Opposite its driven side, each pitch joint of a small arm needs a plain pivot, and this is it.

Start from the face of the servo's rear boss, which is 12 mm across with an M3 thread 7 mm deep. The swinging PC cheek has an 8 mm bore. Its inner face is about 1 mm from the boss and its outer face 4.2 mm. A bought acetal washer, 7.5 x 12 x 0.8 mm, goes between boss and cheek. Bush and washer should stay on the cheek while it is slid over the servo, and an M3 cap screw, head 5.5 mm across, then holds the pivot to the boss.

The cheek turns up to 150° one way and 140° the other, dry, with about 7 N on the pivot. It must stay free however hard the screw is tightened. Three go into each arm, so 6,000 a year.

The screw must clamp the bush and never the cheek. So the barrel stands on the boss and is 4.5 mm long, 0.3 mm more than the cheek's outer face needs. A 10 mm flange keeps the cheek from coming off over its 8 mm bore.

The barrel is 7.7 mm across, which leaves 0.3 mm in the bore. The load is tiny: 7 N over 7.7 x 3.2 mm is 0.3 MPa. Acetal runs dry against PC, so no grease is needed.

The first millimetre of the barrel is 7.6 mm across. The 7.5 mm washer is pushed onto it from inside the cheek and holds by 0.1 mm of interference, so neither piece drops out during assembly. From there the barrel widens toward the flange, which serves as draft.

A recess 5.8 mm wide and 1.3 mm deep centres the screw's head. The mould parts at the flange's outer face, away from the running surfaces.

The model, in build123d:

```python
"""Idler bush. Stands on its barrel's end; a screw through it clamps it to the servo, and the cheek turns on it."""

from build123d import *

HORN_FACE = 20.5
BOSS_FACE = 19.5
CHEEK_T = 3.2
CHEEK_OUT = HORN_FACE + CHEEK_T
IDLER_PLAY = 0.3
BUSH_BORE, BUSH_SEAT_D, BUSH_SEAT_L, BUSH_EDGE = 3.2, 7.6, 1, 0.2  # the washer is pushed onto the seat
BUSH_D, BUSH_FLANGE_D, BUSH_FLANGE_T, BUSH_SINK_D, BUSH_SINK = 7.7, 10, 2, 5.8, 1.3
BUSH_L = CHEEK_OUT + IDLER_PLAY - BOSS_FACE

top, bore, seat = BUSH_L + BUSH_FLANGE_T, BUSH_BORE / 2, BUSH_SEAT_D / 2
with BuildPart() as bush:
    with BuildSketch(Plane.XZ):
        Polygon((bore, 0), (seat - BUSH_EDGE, 0), (seat, BUSH_EDGE), (seat, BUSH_SEAT_L), (BUSH_D / 2, BUSH_L), (BUSH_FLANGE_D / 2, BUSH_L),
                (BUSH_FLANGE_D / 2, top), (BUSH_SINK_D / 2, top), (BUSH_SINK_D / 2, top - BUSH_SINK), (bore, top - BUSH_SINK), align=None)
    revolve(axis=Axis.Z)

result = bush.part
```
